It joins a mower's blade carrier to the shaft and keeps grass off the seal. Positions are in mm down from the motor's mounting face.

- Shaft: Ø30 to 125.5, key 8 × 7 × 22 centred at 112.5.
- Above: a bearing's inner ring, Ø44.6, lower face at 99. The hub is clamped against it by an M10 end bolt, about 25 kN, with a Ø44 washer; washers and head stack 14.4 high.
- Lip seal for a 45 shaft, at 100 to 107.
- Fixed housing: Ø72 recess from 107 to 111.5, outside Ø88, ending at 111.5.
- Carrier plate: 12 thick, top face at 124.5, centre hole 58.3, four M10 screws on a 100 circle.
- Nothing may reach the blade edges at 142.
- A folded blade pulls 8.3 kN sideways at 139.5.
- 1,800 rpm, wet clippings; 60 a year.

The hub has to clamp, seal and centre within 43 mm of height. I turn it from C45, cut its keyway, drill and tap it, and grind the seal neck.

The neck is 45 mm, so the seal runs on the hub and not on the shaft. Below it a 70 mm step turns inside the housing's 72 mm recess. With 1 mm gaps round and above it, clippings must turn two corners to reach the seal.

A 130 × 12 mm flange takes the carrier's four screws, and a 58 mm pilot centres the plate. The pilot runs on to 141 and is hollowed to 46 mm, so washers and bolt head lie sunk inside it, 1.6 mm above the blade edges.

The bore is 27 mm long. A folded blade tries to tip the hub off the bearing ring with 8.3 × 40.5 = 336 N m. The clamp resists with 25 × 21.5 = 537 N m, so the hub can't tip off, though one edge of the joint may part slightly.

The model, in build123d:

```python
"""Blade hub."""

from math import sqrt
from build123d import *

SIDES = (-1, 1)
UP = (0, 0, 1)
PLATE = 5
B6306 = (30, 72, 19, 44.6)
DECK_TOP = 171
CUT = 90
CART_PILOT = 3
HUB_D = 130
HUB_PILOT = 58
HUB_PCD = 100
AXLE_D = 25
KEY_W = 8
KEYWAY_DEPTH = 3.3
BLADE_GAP = PLATE + 0.5
CARRIER_T = 12
CARRIER_BOLT = 10
CARRIER_Z = CUT + BLADE_GAP + CARRIER_T
TOWER_H = 56
MOTOR_Z = DECK_TOP + PLATE + TOWER_H
SPINDLE_SPACER_L = 58
SPINDLE_SEAL = (45, 62, 7)
SPINDLE_BEARING_Z = (CART_PILOT, CART_PILOT + B6306[2] + SPINDLE_SPACER_L)
SPINDLE_SHOULDER = SPINDLE_BEARING_Z[1] + B6306[2]
SPINDLE_SEAL_END, GUARD_D, GUARD_GAP = SPINDLE_SHOULDER + 1 + SPINDLE_SEAL[2], 70, 1  # the housing's lip overlaps a step on the hub and keeps grass off the seal
BLADE_HUB_FACE, BLADE_HUB_FLANGE = MOTOR_Z - CARRIER_Z, 12
TOWER_L = BLADE_HUB_FACE - BLADE_HUB_FLANGE - GUARD_GAP
BLADE_HUB_L, BLADE_HUB_WELL = 27, (46, 15)  # the end bolt lies sunk in the hub's well
BLADE_HUB_SEAT = SPINDLE_SHOULDER + BLADE_HUB_L
BLADE_HUB_END = BLADE_HUB_SEAT + BLADE_HUB_WELL[1]


def square(pcd):
    """Four holes on a pitch circle."""
    return [(a * pcd / sqrt(8), b * pcd / sqrt(8)) for a in SIDES for b in SIDES]


def chamfered(profile):
    """A turned profile of (r, z) or (r, z, chamfer), with its chamfers cut."""
    out = []
    for before, here, after in zip([profile[-1], *profile], profile, [*profile[1:], profile[0]]):
        corner = Vector(here[:2])
        out += [tuple(corner + (Vector(n[:2]) - corner).normalized() * here[2])[:2] for n in (before, after)] if len(here) > 2 else [here]
    return out


def half(profile):
    """The face that is revolved about z."""
    return Face(Wire.make_polygon([(r, 0, z) for r, z in chamfered(profile)]))


def holes(d, points, way=UP, length=20):
    """Cuts a hole along way, to both sides of each point."""
    with Locations(*[Plane(p, z_dir=way) for p in points]):
        Cylinder(d / 2, length, mode=Mode.SUBTRACT)


def keyed_bore(start, end, d=AXLE_D):
    """Cuts a shaft's bore with its keyway."""
    with BuildSketch(Plane.XY.offset(start)) as bore:
        Circle(d / 2)
        Rectangle(d / 2 + KEYWAY_DEPTH, KEY_W, align=(Align.MIN, Align.CENTER))
    extrude(bore.sketch, end - start, mode=Mode.SUBTRACT)


BLADE_HUB = [(B6306[0] / 2, SPINDLE_SHOULDER, 0.8), (SPINDLE_SEAL[0] / 2, SPINDLE_SHOULDER, 1), (SPINDLE_SEAL[0] / 2, SPINDLE_SEAL_END + GUARD_GAP), (GUARD_D / 2, SPINDLE_SEAL_END + GUARD_GAP, 0.5),
             (GUARD_D / 2, TOWER_L + GUARD_GAP), (HUB_D / 2, TOWER_L + GUARD_GAP, 1), (HUB_D / 2, BLADE_HUB_FACE, 1), (HUB_PILOT / 2, BLADE_HUB_FACE), (HUB_PILOT / 2, BLADE_HUB_END, 1),
             (BLADE_HUB_WELL[0] / 2, BLADE_HUB_END, 0.5), (BLADE_HUB_WELL[0] / 2, BLADE_HUB_SEAT), (B6306[0] / 2, BLADE_HUB_SEAT)]  # the seal runs on its neck

with BuildPart() as hub:
    revolve(half(BLADE_HUB), Axis.Z)
    keyed_bore(SPINDLE_SHOULDER, BLADE_HUB_SEAT, B6306[0])
    holes(CARRIER_BOLT, [(x, y, BLADE_HUB_FACE) for x, y in square(HUB_PCD)], length=30)

result = hub.part
```
